This chassis tray of a robotic mower keeps wet grass off the electrics and toes off the blade; 4,000 a year are needed. In mm from the ground under the blade axis, x forward, z up, it holds a 0.9 kg motor facing down at z 72 (pilot 22, four M4 on 42), its 244 blade turning at 4,000 rpm at z 42–50; a board on (−40/39,±22/±72,80); a 70×140 battery at x −85; M5 probes, about 10 thick and reaching down to z 34, under a floor at z 60 at (135/−146,±80), (142/−153,0); M8 sensors at (140/−151,±35); and 20×14 cable grommets at y 20 in the end walls. Side drives enter 43-square openings at (±70,±94,85) and bolt to (±36,±103.5,80) and (±103,±103.5,71/99); a lid closes a rim at z 116, x −132 to 115, y ±94, screwed at (122.5/−139.5,0/±70,113) and (−12,±83,125); the drives' covers and the wheels guard the blade at the tray's sides; the outer cover pulls up to 120 N on each of (131/−146,±53,112).

Box, motor mount and guard are one moulding in PA6-GF30, with a slide for each side wall to form its openings and bosses. The floor is 3 mm thick, and the box's side walls thin from 3 mm at the floor to 2.5 mm at the rim.

The blade turns at 4,000 / 60 = 67 Hz, so the floor must not rock at that rate. Two ribs, 8 mm high, cross at the motor's seat, and one of 12 mm runs along each row of board screws. An O-ring groove runs outside the motor's screws, so they need no seals of their own.

At each end 14 teeth hang 5.5 mm outside the blade's circle. They reach z 36, which is 6 mm below the lowest blade, with gaps of 10.5 to 14 mm. The two beside the middle probe go to z 33 and act as skids, which meet an edging before it does. At z 35, with ends that slope back 11 mm, they would leave the probe to be struck first by an edging 34 to 37 mm high. The probe reaches z 34, and its face is 6 mm short of the floor's end; the skids end 5 mm short, 1 mm ahead of it.

The cover's posts are hollow, so their screws go in from below. The teeth at y ±48.5 are only 7 mm long at the floor, which clears the mouths of the front posts' holes by 0.7 mm. At 9 mm they would run 0.9 mm under these mouths, and the mould's core pins couldn't be drawn past them. Each probe hole has a raised boss, which keeps its stud above water on the floor.

CAD program (build123d, mm):

```python
"""Lower shell."""

import math
from build123d import *

AXLE_X, AXLE_Z = 70, 85
TUB_Y = 94
GEARBOX_W = 42
PLATE_SCREWS, COVER_EARS = [(-36, -5), (36, -5)], [(x, z) for x in (-103, 103) for z in (-14, 14)]
BOSS_D = 9
BOSS_Y = 103.5
INSERT_D = 5
WINDOW_W = GEARBOX_W + 1
FLOOR_Z, TUB_WALL, BAY_Z, RIM_Z = 60, 3, 88, 116
TUB_ENDS, TUB_BOW, TUB_CORNER = (-164, 153), 8, 10
BOX_ENDS, BOX_CORNER, RIM_T = (-132, 115), 8, 2.5  # the sealed room
DECK_Z = FLOOR_Z + TUB_WALL
POSTS, POST_Z, POST_D = [(x, s * 53) for x in (-146, 131) for s in (-1, 1)], 112, 15
LID_SCREWS, LID_BOSS_Z = [(x, y) for x in (BOX_ENDS[0] - 7.5, BOX_ENDS[1] + 7.5) for y in (-70, 0, 70)], 113
PILLARS = [(-12, -83), (-12, 83)]
LID_WALL = 2.5
LID_Z = 127.5
ROOF_Z = LID_Z - LID_WALL
BAY_DRAINS, BAY_DRAIN_D = [(x, s * y) for x, y in ((140, 15), (-152, 15)) for s in (-1, 1)], 5
PROBES = [(135, -80), (142, 0), (135, 80), (-146, -80), (-153, 0), (-146, 80)]
ELECTRODE_THREAD = 5
PROBE_BOSS_D = 11
PROBE_BOSS_Z = DECK_Z + 4
PROBE_GROOVE = (4, 5.3, 0.75)
DROP_SENSORS = [(x, y) for x in (140, -151) for y in (-35, 35)]
GROMMET_Y = 20
NOTCH_W = 20
NOTCH_DEPTH = 14
NOTCH_TAPER = 5
BATTERY_X, BATTERY_SIZE = -85, (70, 140, 58)
BOARD_Z = 80
BOARD_ROWS = (-40, 39)
BOARD_SCREWS = [(x, y) for x in BOARD_ROWS for y in (-72, -22, 22, 72)]
FLOOR_RIB_T, SEAT_RIB_H, ROW_RIB_H, RIB_IN_WALL = 1.8, 8, 12, 1
BLADE_R = 122
MOTOR_Z = 72
MOTOR_D = 58
MOTOR_PILOT = 22
MOTOR_HOLES_R = 21
MOTOR_SEAT_Z = MOTOR_Z - 4
ORING_GROOVE = (24.9, 27.6, 1.5)
GUARD_R = BLADE_R + 5.5
GUARD_Z = 36
TOOTH_FIRST, TOOTH_PITCH, TOOTH_T, TOOTH_RAKE, TOOTH_LENGTHS = 8, 13.5, (3, 2.2), 0.3, (18, 10, 7, 16, 20, 22)  # root and tip; the lengths clear sensors, screws and the mouths of the front posts' holes
SKID = [(FLOOR_Z, 1), (39, 3.5), (33, 5)]  # the two teeth beside a middle probe meet an edging before it does. Rows: z, how far short of the floor's end
SHELL_BOSS_D = 9


def tan(degrees):
    return math.tan(math.radians(degrees))


def profile(*points, plane=Plane.XZ):
    """A closed outline; a point with a third number is rounded to that radius."""
    with BuildSketch(plane) as sketch:
        with BuildLine():
            Polyline(*(p[:2] for p in points), close=True)
        make_face()
        for p in points:
            if len(p) > 2:
                fillet(sketch.vertices().sort_by_distance(p[:2])[0], p[2])
    return sketch.sketch


def rounded(length, width, radius, z=0, at=(0, 0)):
    with BuildSketch(Plane.XY.offset(z)) as sketch:
        with Locations(at):
            RectangleRounded(length, width, radius)
    return sketch.sketch


def turned(*points):
    """A round body about z, from its half section."""
    with BuildPart() as part:
        revolve(profile(*points), Axis.Z)
    return part.part


def peg(d, root, tip, draft=1.0):
    """A boss or a core pin of diameter d at its tip, which thickens toward its root."""
    return turned((0, root), (d / 2 + abs(tip - root) * tan(draft), root), (d / 2, tip), (0, tip))


def rib(length, thick, root, tip, draft=0.75):
    with BuildPart() as part:
        grow = 2 * abs(tip - root) * tan(draft)
        with BuildSketch(Plane.XY.offset(root)):
            Rectangle(length + grow, thick + grow)
        with BuildSketch(Plane.XY.offset(tip)):
            Rectangle(length, thick)
        loft(ruled=True)
    return part.part


def hub_place(side, x, y, turn=0):
    """On an axle line, with z pointing outward."""
    return Plane((x, side * y, AXLE_Z), x_dir=(1, 0, 0), z_dir=(0, side, 0)).location * Rot(0, 0, turn)


def side_place(side, y):
    """Midway between the axles, with y pointing up."""
    return hub_place(side, 0, y, 90 + 90 * side)


def axle_lines():
    return Locations((-AXLE_X, 0), (AXLE_X, 0))


def tub_outline(z, end_inset, side_inset):
    """Straight sides and bowed ends."""
    rear, front, y = TUB_ENDS[0] + end_inset, TUB_ENDS[1] - end_inset, TUB_Y - side_inset
    with BuildSketch(Plane.XY.offset(z)) as sketch:
        with BuildLine():
            ThreePointArc((front - TUB_BOW, -y), (front, 0), (front - TUB_BOW, y))
            Line((front - TUB_BOW, y), (rear + TUB_BOW, y))
            ThreePointArc((rear + TUB_BOW, y), (rear, 0), (rear + TUB_BOW, -y))
            Line((rear + TUB_BOW, -y), (front - TUB_BOW, -y))
        make_face()
        fillet(sketch.vertices(), TUB_CORNER - side_inset)
    return sketch.sketch


def box_outline(z, grow, longer=0):
    """The rim of the sealed room, grown all round."""
    return rounded(BOX_ENDS[1] - BOX_ENDS[0] + 2 * (grow + longer), 2 * (TUB_Y + grow), BOX_CORNER + grow, z, (sum(BOX_ENDS) / 2, 0))


def side_wall(z):
    return RIM_T + (RIM_Z - z) * tan(0.6)


def grommet_places():
    """Beside the middle of each end wall's rim, with z pointing outward and y up."""
    return [Plane((x - way * (RIM_T / 2 - 0.05), GROMMET_Y, RIM_Z), x_dir=(0, way, 0), z_dir=(way, 0, 0)).location for x, way in zip(BOX_ENDS, (-1, 1))]


def notch(grow, top=0):
    """The outline of a grommet's notch, grown at its sides and floor."""
    half, floor = NOTCH_W / 2 + grow, -NOTCH_DEPTH - grow
    side = [(half + top * tan(NOTCH_TAPER), top), (half + floor * tan(NOTCH_TAPER), floor, 2 + grow)]
    return profile(*[(-p[0], *p[1:]) for p in side], *side[::-1], plane=Plane.XY)


def guard_tooth(way, y, rows):
    """It hangs under the floor, clear of the blade's circle. Rows: z, how far from the middle it ends."""
    start = math.sqrt(GUARD_R ** 2 - (abs(y) - TOOTH_T[0] / 2) ** 2)
    with BuildPart() as tooth:
        for z, end in rows:
            down = (FLOOR_Z - z) / (FLOOR_Z - GUARD_Z)
            with BuildSketch(Plane.XY.offset(z)):
                with Locations((way * (start + 0.4 * down + end) / 2, y)):
                    RectangleRounded(end - start - 0.4 * down, TOOTH_T[0] + (TOOTH_T[1] - TOOTH_T[0]) * down, 0.8)
        loft(ruled=True)
    return tooth.part


def guard_teeth():
    teeth = [guard_tooth(way, s * TOOTH_FIRST, [(z, abs(end) - short) for z, short in SKID]) for way, end in zip((-1, 1), TUB_ENDS) for s in (-1, 1)]
    for k, length in enumerate(TOOTH_LENGTHS, 1):
        y = TOOTH_FIRST + k * TOOTH_PITCH
        end = math.sqrt(GUARD_R ** 2 - (y - TOOTH_T[0] / 2) ** 2) + length
        teeth += [guard_tooth(way, s * y, [(FLOOR_Z, end), (GUARD_Z, end - TOOTH_RAKE * length)]) for way in (-1, 1) for s in (-1, 1)]
    return teeth


def side_windows(side):
    """The two openings of one side wall, for a drive unit."""
    with BuildPart() as part:
        with axle_lines():
            add(Solid.make_loft([rounded(WINDOW_W + g, WINDOW_W + g, 4, z).wire() for z, g in ((-4, 0), (0, 0.15))], ruled=True))
    return hub_place(side, 0, TUB_Y) * part.part


def boss_places(spots, y):
    return [side_place(side, y) * Pos(spot) for side in (-1, 1) for spot in spots]


CUP_R = MOTOR_D / 2 + 1

seat, pilot = MOTOR_SEAT_Z, MOTOR_PILOT / 2 + 0.1
with BuildPart() as tub:
    loft([tub_outline(FLOOR_Z, 0.5, 0), tub_outline(BAY_Z, 0, 0)], ruled=True)
    loft([tub_outline(DECK_Z, TUB_WALL + 0.4, side_wall(DECK_Z)), tub_outline(BAY_Z, TUB_WALL - 0.2, side_wall(BAY_Z))], ruled=True, mode=Mode.SUBTRACT)
    loft([box_outline(DECK_Z, 0, (RIM_Z - DECK_Z) * tan(1)), box_outline(RIM_Z, 0)], ruled=True)
    loft([box_outline(z, -side_wall(z)) for z in (DECK_Z, RIM_Z)], ruled=True, mode=Mode.SUBTRACT)
    # floor ribs: across from wall to wall, and lengthwise from the battery's rib to the front wall
    reach = side_wall(DECK_Z) - RIB_IN_WALL
    across, rear, front = 2 * (TUB_Y - reach), BATTERY_X + BATTERY_SIZE[0] / 2 + RIB_IN_WALL, BOX_ENDS[1] - reach
    add(rib(FLOOR_RIB_T, across, DECK_Z, DECK_Z + SEAT_RIB_H))
    add(Pos((rear + front) / 2, 0) * rib(front - rear, FLOOR_RIB_T, DECK_Z, DECK_Z + SEAT_RIB_H))
    with Locations(*[(x, 0) for x in BOARD_ROWS]):
        add(rib(FLOOR_RIB_T, across, DECK_Z, DECK_Z + ROW_RIB_H))
    # seat of the blade motor, with a collar that runs round the hub
    add(turned((0, DECK_Z), (CUP_R + 0.5, DECK_Z), (CUP_R, MOTOR_Z, 1), (0, MOTOR_Z)))
    add(turned((0, FLOOR_Z), (CUP_R - 2.4, FLOOR_Z), (CUP_R - 2.9, seat, 1), (pilot + 2.5, seat), (pilot + 2.3, FLOOR_Z + 1), (pilot + 0.15, FLOOR_Z + 1), (pilot, seat), (pilot, MOTOR_Z - 0.5), (pilot + 0.5, MOTOR_Z),
               (0, MOTOR_Z)), mode=Mode.SUBTRACT)
    revolve(profile((ORING_GROOVE[0], MOTOR_Z), (ORING_GROOVE[1], MOTOR_Z), (ORING_GROOVE[1], MOTOR_Z - ORING_GROOVE[2]), (ORING_GROOVE[0], MOTOR_Z - ORING_GROOVE[2])), Axis.Z, mode=Mode.SUBTRACT)
    with PolarLocations(MOTOR_HOLES_R, 4, 45):
        add(peg(4.4, MOTOR_Z, seat), mode=Mode.SUBTRACT)
    # hollow posts: the shell's bosses sit in their cups
    with Locations(*POSTS):
        add(peg(POST_D, DECK_Z, POST_Z + 2))
        add(turned((0, POST_Z), (SHELL_BOSS_D / 2 + 0.2, POST_Z), (SHELL_BOSS_D / 2 + 1, POST_Z + 2), (0, POST_Z + 2)), mode=Mode.SUBTRACT)
        add(peg(POST_D - 5, FLOOR_Z, POST_Z - TUB_WALL), mode=Mode.SUBTRACT)
        add(peg(4.6, POST_Z, POST_Z - TUB_WALL), mode=Mode.SUBTRACT)
    for x, y in LID_SCREWS:
        with Locations((x, y)):
            add(peg(7, DECK_Z, LID_BOSS_Z, 0.75))
            add(Pos(-math.copysign(5.5, x), 0) * rib(5.5, 1.4, DECK_Z, LID_BOSS_Z - 1.5, 0.6))
            add(peg(2.7, LID_BOSS_Z, LID_BOSS_Z - 13, 0.5), mode=Mode.SUBTRACT)
            add(peg(3.6, FLOOR_Z, LID_BOSS_Z - 15.5, 0.75), mode=Mode.SUBTRACT)
    for x, y in PILLARS:
        with Locations((x, y)):
            add(peg(7, DECK_Z, ROOF_Z, 0.75))
            add(Pos(0, math.copysign(5.8, y)) * rib(1.4, 6, DECK_Z, LID_BOSS_Z - 1.5, 0.6))
            add(peg(2.7, ROOF_Z, ROOF_Z - 18, 0.5), mode=Mode.SUBTRACT)
            add(peg(3.6, FLOOR_Z, ROOF_Z - 20.5, 0.75), mode=Mode.SUBTRACT)
    with Locations(*BOARD_SCREWS):
        add(peg(6, DECK_Z, BOARD_Z))
        add(peg(2.1, BOARD_Z, DECK_Z, 0.5), mode=Mode.SUBTRACT)
    for s in (-1, 1):  # low ribs round the battery
        add(Pos(BATTERY_X + s * (BATTERY_SIZE[0] / 2 + 1.3), 0) * rib(1.8, BATTERY_SIZE[1] - 30, DECK_Z, DECK_Z + 12))
        add(Pos(BATTERY_X, s * (BATTERY_SIZE[1] / 2 + 1.3)) * rib(BATTERY_SIZE[0] - 20, 1.8, DECK_Z, DECK_Z + 12))
    inner, outer, depth = PROBE_GROOVE
    with Locations(*PROBES):
        add(peg(PROBE_BOSS_D, DECK_Z, PROBE_BOSS_Z))
        add(peg(ELECTRODE_THREAD + 0.3, PROBE_BOSS_Z, FLOOR_Z), mode=Mode.SUBTRACT)
        add(turned((inner, FLOOR_Z), (outer, FLOOR_Z), (outer, FLOOR_Z + depth), (inner, FLOOR_Z + depth)), mode=Mode.SUBTRACT)
    add(guard_teeth())
    for place in grommet_places():
        extrude(place * notch(0), RIM_T, both=True, mode=Mode.SUBTRACT)
    for places, d in ((DROP_SENSORS, 8.3), (BAY_DRAINS, BAY_DRAIN_D)):
        with Locations(*places):
            add(peg(d, DECK_Z, FLOOR_Z), mode=Mode.SUBTRACT)
    add([side_windows(side) for side in (-1, 1)], mode=Mode.SUBTRACT)
    with Locations(*boss_places(PLATE_SCREWS + COVER_EARS, BOSS_Y)):
        r, root = BOSS_D / 2, TUB_Y - BOSS_Y
        add(turned((0, root - 0.6), (r + 1.1, root - 0.6), (r + 0.15, root + 0.35), (r, -0.3), (r - 0.3, 0), (0, 0)))
        add(peg(INSERT_D - 0.1, 0, root, 0.5), mode=Mode.SUBTRACT)

result = tub.part
```
